Two coils share each slot of a motor's stator, and neighbours can belong to different phases of a 340 V supply. Something has to stand between them. The free gap in the slot's middle is 0.24 mm wide. It runs from the bore at radius 19.2 mm out to the yoke at radius 36.2, along a 51 mm stack. Past the stack, the coils' outer wires go straight for 1.5 mm, then turn away over the tooth in an arc of 7.2 mm radius. At the back a temperature probe begins 6.3 mm from the stack. The part slides in lengthwise after the wound teeth are joined, and is later potted. 60,000 a year, twelve for each motor.

With 0.24 mm to fill and a 60 mm push from one end, the separator has to be thin, smooth and stiff enough not to buckle. Aramid card 0.18 mm thick leaves 0.06 mm of play. It is a flat piece from a steel-rule die, with no folds.

It is 16.2 mm wide, from radius 19.9 to 36.1. That keeps it 0.7 mm back from the bore and just clear of the yoke.

It is 63 mm long, 6 mm past the stack at each end. At that height each coil has drawn back 1.6 mm towards its own tooth, and resin fills the space between them. The probe is still 0.3 mm away.

The corners have 1 mm radii so that they do not catch on the way in.

The model, in CadQuery:

```python
"""Phase separator. Stands between the two coils of a slot. x is the radius from the motor's axis; y runs along the stack, from its middle."""

import math
import cadquery as cq

TEETH = 12
STACK_L = 51
YOKE_AT = 35
SEPARATOR_T = 0.18
SEPARATOR_FROM = 19.9
SEPARATOR_PAST = 6
TOOTH_ANGLE = 360 / TEETH

SEPARATOR_TO = YOKE_AT / math.cos(math.radians(TOOTH_ANGLE / 2)) - 0.1

result = (
    cq.Workplane("XY")
    .center((SEPARATOR_FROM + SEPARATOR_TO) / 2, 0)
    .rect(SEPARATOR_TO - SEPARATOR_FROM, STACK_L + 2 * SEPARATOR_PAST)
    .extrude(SEPARATOR_T)
    .edges("|Z")
    .fillet(1)
)
```
